This lever moves a robot's forearm through a link; 150 a year. Distances along its axis are from the link's middle plane.

- Drive: a reducer's output face at 125 mm, with a 280 mm spigot, clearance holes for twelve M16 on a 236 mm circle in three groups of four, and one 10 mm dowel at radius 118. Peak torque 11,000 N m. Grease must enter the reducer by a 7 mm port at radius 124.
- Link: an eye 80 mm wide on a 50 mm pin, 475 mm from the axis. It pulls with up to 53 kN, at 26° to the lever.
- A ball bearing of 150 x 190 x 20 mm, from 45 to 65 mm, steadies the neighbouring arm, whose hub reaches 77 mm. The inner ring must slide.
- End stops: blocks 80 mm wide, from 86 to 166 mm, at radius 198 and 25° either side of plumb. The lever works from 60° to 195° above level and should touch 3° beyond.
- A housing wall begins at 182 mm. The reducer's case, 328 mm across, stands out of it to 135 mm.
- Zeroing: a 12 mm gauge pin through the housing, at radius 276 and 134° above level, must enter the lever when that stands at 156°. The neighbouring arm has its own lug for the pin, 64 mm wide on its centreline from radius 244 to 308, which reaches 90 mm. The lever's angle is always 27° to 154° more than that arm's.

The 53 kN run almost along the lever, but 106 mm beside its plate, so they bend the arm sideways with 5 kN m. Ductile iron, sand cast, gives the stiffness and lets hub, arm and stops be one piece.

The plate is 45 mm thick, from 84 to 129. That makes about 105 MPa, and with the torque's own bending and the pull about 150, in an arm about 143 mm wide. It blends into the rim with a 25 mm radius, and the hub's lightening pocket ends short of it.

The neighbouring arm's lug reaches 6 mm past the plate's far face, so the lever's arm leaves the hub off centre. At 27° the lug stays 82 mm to one side of the lever's centreline, and arm and blend reach less than 25 mm to that side there. Only the lever's own lug, which takes the gauge pin, passes over the other, at 96 mm.

A boss reaches back to 45 mm and holds the pin in a seat 48 mm deep. The bearing's spigot is 149.98 mm. The hub's 226 mm radius is cut back to 164 between the stops, and a horn as wide as the block stands at each end.

Twelve tapped M16 holes carry the torque by friction. The dowel sits in a radial slot, so it sets only the angle. A drilled way leads grease in from the rim.

The model, in FreeCAD:

```python
"""Crank."""

import math
import FreeCAD as App
import Part
from FreeCAD import Vector

UP, DOWN = Vector(0, 0, 1), Vector(0, 0, -1)


def polar(length, angle, origin=(0, 0)):
    return (origin[0] + length * math.cos(math.radians(angle)), origin[1] + length * math.sin(math.radians(angle)))


def at_z(z, spots=((0, 0),)):
    return [Vector(x, y, z) for x, y in spots]


DRAFT = 2  # degrees, on the faces of castings that leave the sand with the pattern
STOCK = 4  # on cast faces that are machined
LEAD_IN = 1
SLIDE_PLAY = 0.02  # of a ball bearing's inner ring that must slide on its seat (g5)
DOWEL_SLOT = (14, 10.02)  # length, and width 10 F8 for a dowel ISO 2338 10 m6: it clocks a piece that a spigot or another dowel centres, and leaves their distance free
PITCH = {10: 1.5, 12: 1.75}
REDUCER_NIPPLE = (10, 1)  # DIN 71412 A: thread, pitch
CLAMP_HOLE = 9  # through the iron castings, for the screws that hold them on the machine's table

TAIL = 475
FOREARM_RANGE = (-120, 15)
ZERO_HOLE, ZERO_R = 12, 276  # for the gauge pin that comes through the housing and zeroes the lever: d, distance from the axis

REDUCER_DEPTH = 99  # down to the output face
REDUCER_OUTPUT = 280
CARRIER_CIRCLE, CARRIER_SPREAD = 236, 18.75
PER_POST = 4  # carrier bolts
REDUCER_SEAT = 224  # from the middle plane
BUFFER_R, BUFFER_ANGLE, BUFFER_GAP = 198, 25, 3  # its face: from the shoulder, from the plumb line, and degrees beyond the range
GREASE_WAY = (124, 260, 7)  # through the output flange, between two posts: radius, angle, d
EYE_W = 80
EYE_GAP = 5  # between an eye and its lever
PIN_D = 50  # bore of the link bearing, 30210
CRANK_PIN_SPIGOT = 48

OUTPUT_FACE = REDUCER_SEAT - REDUCER_DEPTH
CARRIER_BOLTS = [polar(CARRIER_CIRCLE / 2, post + CARRIER_SPREAD * (2 * k / (PER_POST - 1) - 1))
                 for post in (60, 180, 300) for k in range(PER_POST)]  # they carry 21 kN m by friction, against the drive's peak of 11
CARRIER_DOWEL_R = CARRIER_CIRCLE / 2  # the spigot centres each hub; one dowel clocks it, in the one way that joins the grease ways
SUPPORT_BEARING = (150, 190, 20)
SUPPORT_Z, SUPPORT_FLOAT = EYE_W / 2 + EYE_GAP, 0.5  # the reducers locate arm and crank: the bearing's inner ring slides on the crank, and stands 0.5 off the shoulder behind it
CRANK_Z = (84, 116, OUTPUT_FACE + 4)  # far face, parting, near face
CRANK_PIN_FACE = EYE_W / 2 + EYE_GAP
HUB_R, HUB_NOTCH_R = 226, 164  # the ends of the notch meet the buffers
STOP_MARGIN = BUFFER_ANGLE + BUFFER_GAP
CRANK_NOTCH = (270 - FOREARM_RANGE[1] - 180 - STOP_MARGIN, 270 - FOREARM_RANGE[0] - 180 + STOP_MARGIN)
CRANK_ARM = [(TAIL, 0, 73), (110, 128, 70)]  # it leaves the hub off centre
CRANK_ROOT = 25  # blend between the arm and the hub's rim
CRANK_CORNER = 8  # radius of the outline's other corners
CRANK_POCKET = (GREASE_WAY[1] + 18, 325)  # in the hub's far side: the angles of its ends, clear of the grease way and of the arm's root
CRANK_LUG = (-22, 300, 72, 96)  # for zeroing: angle, reach, width, and its far face, which passes over the neighbouring arm's lug
CRANK_HORN = (54, 60, 168)  # at each end of the notch, as wide as a buffer: radial size, length, near face


def tangent_way(circle, following):
    """The angle at which the outline leaves one circle for the next, as the direction of its outward normal."""
    (x0, y0, r0), (x1, y1, r1) = circle, following
    ratio = round((r0 - r1) / math.hypot(x1 - x0, y1 - y0), 12)
    return math.degrees(math.atan2(y1 - y0, x1 - x0) - math.acos(ratio))


def belt(circles, low, high, inset=0):
    """A solid whose outline runs anticlockwise round circles (x, y, r); a negative r is a hollow.

    The outline stands at z = low, and is drawn in by inset at z = high.
    """
    if len(circles) == 1:
        x, y, r = circles[0]
        return Part.makeCone(r, r - inset, high - low, Vector(x, y, low))
    ways = [tangent_way(a, b) for a, b in zip(circles, circles[1:] + circles[:1])]
    sides, bottom, top = [], [], []
    for k, (x, y, r) in enumerate(circles):
        arrive, leave, (x1, y1, r1) = ways[k - 1], ways[k], circles[(k + 1) % len(circles)]
        turn = (leave - arrive) % 360 if r > 0 else -((arrive - leave) % 360)
        foot = [Vector(*polar(r, arrive + turn * t, (x, y)), low) for t in (0, 0.5, 1)]
        head = [Vector(*polar(r - inset, arrive + turn * t, (x, y)), high) for t in (0, 0.5, 1)]
        bottom.append(Part.Arc(*foot).toShape())
        top.append(Part.Arc(*head).toShape())
        sides.append(Part.LineSegment(foot[0], head[0]).toShape().revolve(Vector(x, y, 0), Vector(0, 0, turn), abs(turn)))
        next_foot = Vector(*polar(r1, leave, (x1, y1)), low)
        next_head = Vector(*polar(r1 - inset, leave, (x1, y1)), high)
        if (next_foot - foot[2]).Length > 1e-6:  # circles that touch need no line between them
            bottom.append(Part.LineSegment(foot[2], next_foot).toShape())
            top.append(Part.LineSegment(head[2], next_head).toShape())
            sides.append(Part.Face(Part.makePolygon([foot[2], next_foot, next_head, head[2], foot[2]])))
    base = Part.Face(Part.Wire(bottom))
    if not inset:
        return base.extrude(Vector(0, 0, high - low))
    return Part.makeSolid(Part.Shell(sides + [base, Part.Face(Part.Wire(top))]))


def oblong(w, h, r, centre=(0, 0)):
    return [(centre[0] + i * (w / 2 - r), centre[1] + j * (h / 2 - r), r) for i, j in ((-1, -1), (1, -1), (1, 1), (-1, 1))]


def slab(outline, start, end, edge):
    """An outline raised from z = start to z = end; it narrows by the draft, and its far edge is rounded."""
    height = abs(end - start)
    top = start + height
    solid = belt(outline, start, top, height * math.tan(math.radians(DRAFT)))
    solid = solid.makeFillet(edge, [e for e in solid.Edges if abs(e.CenterOfMass.z - top) < 1e-3])
    return solid if end > start else solid.mirror(Vector(0, 0, start), UP)


def parted(outline, low, high, edge, parting):
    """An outline drafted both ways from the parting."""
    return slab(outline, parting, high, edge).fuse(slab(outline, parting, low, edge))


def turned(profile):
    """A solid of revolution about z from corners (r, z)."""
    points = [Vector(r, 0, z) for r, z in profile]
    return Part.Face(Part.makePolygon(points + points[:1])).revolve(Vector(0, 0, 0), UP, 360)


def placed(tool, at, out):
    """Copies of a tool with their mouths at `at`; `out` points out of the metal."""
    return [tool.transformed(App.Placement(p, App.Rotation(UP, out)).toMatrix()) for p in at]


def tap_drill(d):
    return round(d - PITCH[d] + 0.01, 1)


def holes(at, out, d, depth, tapped=False, through=False, point=140):
    """Equal holes; point is the drill's angle."""
    r = d / 2
    if through:
        return placed(turned([(0, 0), (r, 0), (r, -depth - 1), (0, -depth - 1)]), at, out)
    core, drill_depth, below = r, depth, []
    if tapped:
        core, drill_depth = tap_drill(d) / 2, depth + 3 * PITCH[d]
        below = [(core, -depth), (core, -drill_depth)]
    tip = (0, -drill_depth - core / math.tan(math.radians(point / 2)))
    return placed(turned([(0, 0), (r, 0), (r, -depth), *below, tip]), at, out)


def seat(at, out, d, depth):
    """A bore for a fit, with a lead-in."""
    return placed(turned([(0, 0), (d / 2 + LEAD_IN, 0), (d / 2, -LEAD_IN), (d / 2, -depth), (0, -depth)]), at, out)


def facing(at, out, d, keep=0, stock=STOCK):
    """A round machined face, less a spigot of d `keep`, under `stock` of metal."""
    lead = [(0, stock + 1)]
    if keep:
        lead = [(keep / 2 - 2 * LEAD_IN, stock + LEAD_IN), (keep / 2, stock - LEAD_IN)]
    return placed(turned([(keep / 2, 0), (d / 2, 0), (d / 2, stock + 1), *lead]), at, out)


def dowel_slot(x, y, z, depth=13):
    """The slot for a dowel that clocks a piece; it lies along x, and points at the spigot that centres the piece."""
    length, width = DOWEL_SLOT
    ends = (x - (length - width) / 2, x + (length - width) / 2)
    lead = belt([(end, y, width / 2 + LEAD_IN) for end in ends], z, z + LEAD_IN, LEAD_IN)
    return [lead.mirror(Vector(0, 0, z), UP),
            belt([(end, y, width / 2) for end in ends], z - depth, z - LEAD_IN)]


def grease_inlet(rim, level):
    """From a nipple in a hub's rim to the way through the output flange."""
    (r, angle, d), (thread, pitch) = GREASE_WAY, REDUCER_NIPPLE
    mouth, out = at_z(level, [polar(rim, angle)]), Vector(*polar(1, angle), 0)
    return [*holes(at_z(OUTPUT_FACE, [polar(r, angle)]), UP, d, OUTPUT_FACE - level),
            *holes(mouth, out, thread - pitch, rim - r + 3, point=118),
            *holes(mouth, out, thread, 10, tapped=True)]


def crank_outline():
    """The arm and the hub, which is cut back between two angles so that the buffers stand in the notch."""
    tip, root = CRANK_ARM
    begin, end = CRANK_NOTCH
    c = CRANK_CORNER
    upper, lower = tangent_way(tip, root), tangent_way(root, tip)
    # distances of the arm's two flanks from the axis, along their normals
    upper_reach, lower_reach = [tip[0] * math.cos(math.radians(a)) + tip[2] for a in (upper, lower)]
    # the arm keeps out of the notch
    lean = math.radians(upper - begin)
    along = (upper_reach - c + c * math.sin(lean)) / math.cos(lean)
    arm_corner = polar(-c, begin + 90, polar(along, begin))
    hollow = math.degrees(math.asin(c / (HUB_NOTCH_R + c)))
    rim_corner = polar(HUB_R - c, end + math.degrees(math.asin(c / (HUB_R - c))))
    blend = polar(HUB_R + CRANK_ROOT, lower + math.degrees(math.acos((lower_reach + CRANK_ROOT) / (HUB_R + CRANK_ROOT))))
    return [
        tip,
        (*arm_corner, c),
        (*polar(HUB_NOTCH_R + c, begin + hollow), -c),
        (0, 0, HUB_NOTCH_R),
        (*polar(HUB_NOTCH_R + c, end - hollow), -c),
        (*rim_corner, c),
        (0, 0, HUB_R),
        (*blend, -CRANK_ROOT)]


def cast_hole(d, low, high, parting=0):
    """A hole that the sand forms, drafted both ways from the parting."""
    return turned([(0, low), *[(d / 2 + abs(z - parting) * math.tan(math.radians(DRAFT)), z) for z in (low, parting, high)], (0, high)])


def crank_casting():
    far, parting, near = CRANK_Z
    angle, reach, width, lug_face = CRANK_LUG
    across, length, horn_face = CRANK_HORN
    part = parted(crank_outline(), far, near, 5, parting)
    lug = parted(oblong(100, width, 10, (reach - 50, 0)), lug_face, near, 5, parting)
    part = part.fuse(lug.rotated(Vector(0, 0, 0), UP, angle))
    for end, way in zip(CRANK_NOTCH, (-1, 1)):
        horn = parted(oblong(across, length, 6, (BUFFER_R - 1, way * (length / 2 - 2))), far + 2, horn_face, 3, parting)
        part = part.fuse(horn.rotated(Vector(0, 0, 0), UP, end))
    part = part.fuse(slab([(TAIL, 0, CRANK_ARM[0][2] - 7)], far + 1, CRANK_PIN_FACE - STOCK, 5))
    part = part.fuse(slab([(0, 0, SUPPORT_BEARING[0] / 2 + 8)], far + 1, SUPPORT_Z - STOCK, 2))
    part = part.removeSplitter()
    # a pocket in the hub's far side
    middle, half = 173, 35
    pocket = [(*polar(middle, CRANK_POCKET[0]), half), (0, 0, middle + half),
              (*polar(middle, CRANK_POCKET[1]), half), (0, 0, half - middle)]
    part = part.cut(slab(pocket, far - 1, near - 16, 6))
    return part.cut(cast_hole(104, 0, near + 1, parting))


CRANK_FEATURES = [
    *seat(at_z(CRANK_Z[2]), UP, REDUCER_OUTPUT, 4),
    *holes(at_z(OUTPUT_FACE, CARRIER_BOLTS), UP, 16, OUTPUT_FACE - CRANK_Z[0], through=True),
    *holes(at_z(CRANK_Z[2], [polar(ZERO_R, CRANK_LUG[0])]), UP, ZERO_HOLE, CRANK_Z[2] - CRANK_LUG[3], through=True),
    *facing(at_z(SUPPORT_Z), DOWN, 172),
    *facing(at_z(SUPPORT_Z + SUPPORT_BEARING[2] + SUPPORT_FLOAT), DOWN, 200, keep=SUPPORT_BEARING[0] - SLIDE_PLAY, stock=SUPPORT_BEARING[2] + SUPPORT_FLOAT),
    # face, bore and thread for the link pin
    *facing(at_z(CRANK_PIN_FACE, [(TAIL, 0)]), DOWN, 150),
    *seat(at_z(CRANK_PIN_FACE, [(TAIL, 0)]), DOWN, PIN_D, CRANK_PIN_SPIGOT),
    *holes(at_z(CRANK_PIN_FACE + CRANK_PIN_SPIGOT, [(TAIL, 0)]), DOWN, 12, 22, tapped=True),
    *dowel_slot(CARRIER_DOWEL_R, 0, OUTPUT_FACE),
    *holes(at_z(CRANK_Z[2], [polar(205, a) for a in (-90, -55, -5, 20)]), UP, CLAMP_HOLE, CRANK_Z[2] - CRANK_Z[0], through=True)]
CRANK_INLET = grease_inlet(HUB_R, 108)

crank = crank_casting()
for tool in CRANK_FEATURES + CRANK_INLET:
    crank = crank.cut(tool)

result = crank.removeSplitter()
Part.show(result)
```
